This plate closes a drone's hub from above, shares the arms' bending with the floor, and is the deck for the avionics, which are stuck on. Datum: the machine's centre in plan, y toward the nose.

- Beams, x = ±162: M4 at y = 246, 268, 290; 5 mm pins at 257, 279.
- Arm clamps centred at (0, 426), along y, and (±153.3, 379.2), pointing outward and 10° forward. Each: M4 on 20 (along) x 50; 7 mm bolt heads standing up on 44 x 50; a 5 mm pin 20 mm inboard.
- 25 mm grommets: (±70, 420).
- Leads rise from a board below at y = 280, |x| < 65; aerial leads rise just inside the side arms' canopy faces, 67 mm outboard of the clamps' centres.
- Canopy outside at its foot, 51 mm below the plate, with a 2 mm wall that leans in by 1° as it rises: (±72, 493), (±148, 431), (±213, 427), (±226, 354), (±175, 260), (±175, 222), (±128, 240), (±102, 240), (±86, 255).
- Each arm: 4 kN in plane.
- 1,000 a year.

Flat 6061-T6 sheet, 2.5 mm thick, takes the 4 kN at 27 MPa on average over a clamp's 60 mm width. It is laser cut, and the pins' holes are drilled in a jig for their fit.

The outline keeps at least 4.5 mm inside the canopy's foot all round. At the plate's top the wall has leaned in by 0.9 mm, which with its 2 mm leaves a gap of 1.6 mm, so the canopy drops over it without touching. At both side arms the edge is cut back to 30 mm behind the canopy's face, which opens a gap for the aerials' leads.

A window of 200 x 54 mm with 12 mm corners lies over the board. Leads come up through it and plugs can be reached from above. The strips left beside it carry the beams' screws.

The clamps' bolt heads pass through 8 mm holes, so the plate lies flat on the clamps and can come off without loosening the arms. Its own screws use the inner pattern, with 4.5 mm holes.

The part in CadQuery (millimetres):

```python
"""Upper plate."""

import math
import cadquery as cq

CLEAR = {4: 4.5}  # clearance holes
WHEELBASE = 2028
SWEEP = 10  # of the side arms, away from the tank
SIDE_REACH, END_REACH = 669, 521  # from the canopy's face to the rotor
FRONT_ARMS = [  # bearing, heading, reach
    (30, SWEEP, SIDE_REACH),  # front right
    (150, 180 - SWEEP, SIDE_REACH),  # front left
    (90, 90, END_REACH),  # front
]
BEAM_X = 162
PLATE_SCREWS = (246, 268, 290)
PLATE_PINS = (257, 279)
PIN_D = 5
CANOPY_PLAN = [(72, 493), (148, 431), (213, 427), (226, 354), (175, 260), (175, 222), (128, 240), (102, 240), (86, 255)]
PLATE_T = 2.5
PLATE_INSET = 3.5
DECK_SETBACK = 30  # of the upper plate from the side arms' faces
DECK_WINDOW = (-100, 100, 274, 328)
GROMMET_AT = (70, 420)
GROMMET_HOLE = 25
CLAMP_AT = -67
CLAMP_BOLT = (44, 50)
DECK_SCREW, BOLT_HEAD_HOLE = (20, CLAMP_BOLT[1]), 8
CLAMP_PIN = -20  # a spring pin through each plate, clamp half and tube wall keys the root tube


def polar(radius, degrees):
    return radius * math.cos(math.radians(degrees)), radius * math.sin(math.radians(degrees))


def both(half):
    """A whole outline from its right half."""
    return [*half, *((-x, y) for x, y in reversed(half))]


def inset(points, by):
    """The corners of a polygon whose sides have moved inward."""
    corners = [cq.Vector(*p, 0) for p in points]
    sides = list(zip(corners, corners[1:] + corners[:1]))
    hand = math.copysign(1, sum(a.cross(b).z for a, b in sides))
    normals = [cq.Vector(0, 0, hand).cross(b - a).normalized() for a, b in sides]
    return [
        (p + (normals[i - 1] + normals[i]) * (by / (1 + normals[i - 1].dot(normals[i])))).toTuple()[:2]
        for i, p in enumerate(corners)
    ]


def grid(across, along):
    return [(sx * across / 2, sy * along / 2) for sx in (1, -1) for sy in (1, -1)]


FRONT_FACES = [
    cq.Location((*polar(WHEELBASE / 2, bearing), 0), (0, 0, 1), heading) * cq.Location((-reach, 0, 0))
    for bearing, heading, reach in FRONT_ARMS
]


def spot(frame, x=0, y=0):
    return (frame * cq.Location((x, y, 0))).toTuple()[0][:2]


PLATE_BEAM_HOLES = both([(BEAM_X, y) for y in PLATE_SCREWS])
PLATE_BOLT_HOLES, PLATE_DECK_HOLES = (
    [spot(face, CLAMP_AT + x, y) for face in FRONT_FACES for x, y in grid(*pattern)]
    for pattern in (CLAMP_BOLT, DECK_SCREW)
)
PLATE_PIN_HOLES = [*both([(BEAM_X, y) for y in PLATE_PINS]), *(spot(face, CLAMP_AT + CLAMP_PIN) for face in FRONT_FACES)]

plate = cq.Workplane("XY").polyline(inset(both(CANOPY_PLAN), PLATE_INSET + 1)).close().extrude(PLATE_T)
for face in FRONT_FACES[:2]:
    plate = plate.cut(
        cq.Workplane(cq.Plane(face))
        .moveTo((10 - DECK_SETBACK) / 2, 0)
        .rect(10 + DECK_SETBACK, 220)
        .extrude(PLATE_T)
    )
plate = plate.edges("|Z").fillet(3)

x0, x1, y0, y1 = DECK_WINDOW
window = (
    cq.Workplane("XY")
    .moveTo((x0 + x1) / 2, (y0 + y1) / 2)
    .rect(x1 - x0, y1 - y0)
    .extrude(PLATE_T)
    .edges("|Z")
    .fillet(12)
)

result = (
    plate.cut(window)
    .faces(">Z")
    .workplane(origin=(0, 0, 0))
    .pushPoints(PLATE_BOLT_HOLES)
    .hole(BOLT_HEAD_HOLE)
    .pushPoints(PLATE_BEAM_HOLES + PLATE_DECK_HOLES)
    .hole(CLEAR[4])
    .pushPoints(both([GROMMET_AT]))
    .hole(GROMMET_HOLE)
    .pushPoints(PLATE_PIN_HOLES)
    .hole(PIN_D)
)
```
